The head of an inspection robot turns round an upright shaft that stands still. Leads run up through it.

Heights are from the seat face on the pedestal.

- Pedestal: 10 mm floor with a 46 mm bore; four 5.5 mm holes on a 58 mm circle, screwed from below.
- Slip ring: hangs from the shaft's lower end, 8 mm below the seat; three M4 on a 35 mm circle. Its 44 mm flange must pass the pedestal's bore.
- Bearings 25 × 42 × 9 mm: from 14 and from 47 mm.
- Worm wheel: 25 mm bore, 68 to 84 mm, with a 5 mm key; up to 12 N m. An M25 × 1.5 nut, 7 mm high, clamps the stack.
- A turning sleeve of 14 mm passes right through; its head rests on the shaft's end, 93 mm up.
- Load: 10 kg at 3 g, 209 mm up, sideways.
- 30 a year.

The shaft is a column fixed at its foot, so the worst bending is at the lower bearing's shoulder, 14 mm up: 10 × 29.4 × 0.195 = 57 N m. There it is 25 mm outside and 15 mm inside, which gives 43 MPa. Stainless 303 carries that, turns cleanly and needs no coating on its bearing seats.

The 15 mm bore leaves the 14 mm sleeve half a millimetre all round. A flange of 68 × 7 mm takes four M5 threads on the 58 mm circle. Below it a 46 mm spigot, 8 mm long, centres the shaft in the pedestal and takes the slip ring's three M4 threads. The slip ring thus passes the floor with the shaft.

Above the flange a 30 mm shoulder carries the lower bearing. Both journals and the M25 thread are turned in one chucking, so the bearings run true to each other. A relief ends the thread, and a 5 mm seat holds the wheel's key.

The part in CadQuery (millimetres):

```python
"""Pan shaft, upright. Here z counts from the ground; the seat face on the pedestal is at z = 612."""

import cadquery as cq

PITCH = {3: 0.5, 4: 0.7, 5: 0.8, 6: 1.0, 8: 1.25, 12: 1.75}
LEAD_IN = 0.5
PEDESTAL_Z = 571
PEDESTAL_FLOOR = 31
PEDESTAL_WALL = 10
SHAFT_D, SHAFT_BORE, SHAFT_SHOULDER, PAN_SPIGOT, PAN_PCD, SLIP_PCD = 25, 15, 30, 46, 58, 35
PAN_SEAT_Z, PAN_BEARING_Z = PEDESTAL_Z + PEDESTAL_FLOOR + PEDESTAL_WALL, (626, 659)
YOKE_Z = 670
BEARING_SUNK = 2
WHEEL_SPACER_L = 12
WHEEL_L = 16
WHEEL_Z = WHEEL_SPACER_L - BEARING_SUNK
NUT_Z, SHAFT_END, WHEEL_KEY = WHEEL_Z + WHEEL_L, 35, (5, 12, WHEEL_Z + 6.5)


def holes(z, pcd, count, start, d, depth):
    """A ring of holes, drilled upward from a face at z."""
    return (
        cq.Workplane("XY", origin=(0, 0, z))
        .polarArray(pcd / 2, start, 360, count)
        .circle(d / 2)
        .extrude(depth)
    )


def tapped(z, pcd, count, start, d, depth):
    """Blind threads, drilled three pitches deeper."""
    return holes(z, pcd, count, start, d, depth).union(
        holes(z, pcd, count, start, d - PITCH[d], depth + 3 * PITCH[d])
    )


def keyway(key, shaft_d):
    """The seat of a DIN 6885 key, toward +x in a shaft along z."""
    w, length, middle = key
    seat = cq.Plane(origin=(shaft_d / 2 - (w / 2 + 0.5), 0, middle), xDir=(0, 0, 1), normal=(1, 0, 0))
    return cq.Workplane(seat).slot2D(length, w).extrude(w)


def nut_end(face):
    """The shaft's end above the turning head's base plate, whose top is at z = face: relief and M25 x 1.5 thread for the KM5 nut."""
    r, nut, end = SHAFT_D / 2, face + NUT_Z, face + SHAFT_END
    return [(r, nut - 2.5), (r - 1.1, nut - 2.5), (r - 1.1, nut + 0.5), (r, nut + 0.5), (r, end - 1), (r - 1, end), (SHAFT_BORE / 2 + 1, end), (SHAFT_BORE / 2, end - 1)]


SLIP_RING_Z = PAN_SEAT_Z - 8  # the slip ring hangs under the shaft's spigot, and passes the pedestal's floor with it
PAN_SHAFT_SECTION = [(SHAFT_BORE / 2, SLIP_RING_Z), (PAN_SPIGOT / 2 - 0.02 - LEAD_IN, SLIP_RING_Z), (PAN_SPIGOT / 2 - 0.02, SLIP_RING_Z + LEAD_IN), (PAN_SPIGOT / 2 - 0.02, PAN_SEAT_Z),
                     (34, PAN_SEAT_Z), (34, PAN_SEAT_Z + 7), (SHAFT_SHOULDER / 2, PAN_SEAT_Z + 7), (SHAFT_SHOULDER / 2, PAN_BEARING_Z[0]), (SHAFT_D / 2, PAN_BEARING_Z[0]), *nut_end(YOKE_Z)]
PAN_KEY = (*WHEEL_KEY[:2], YOKE_Z + WHEEL_KEY[2])


def make_pan_shaft():
    return (
        cq.Workplane("XZ")
        .polyline(PAN_SHAFT_SECTION)
        .close()
        .revolve(360, (0, 0, 0), (0, 1, 0))
        .cut(keyway(PAN_KEY, SHAFT_D))
        .cut(holes(PAN_SEAT_Z, PAN_PCD, 4, 45, 5, 7))
        .cut(tapped(SLIP_RING_Z, SLIP_PCD, 3, 0, 4, 9))
    )


result = make_pan_shaft()
```
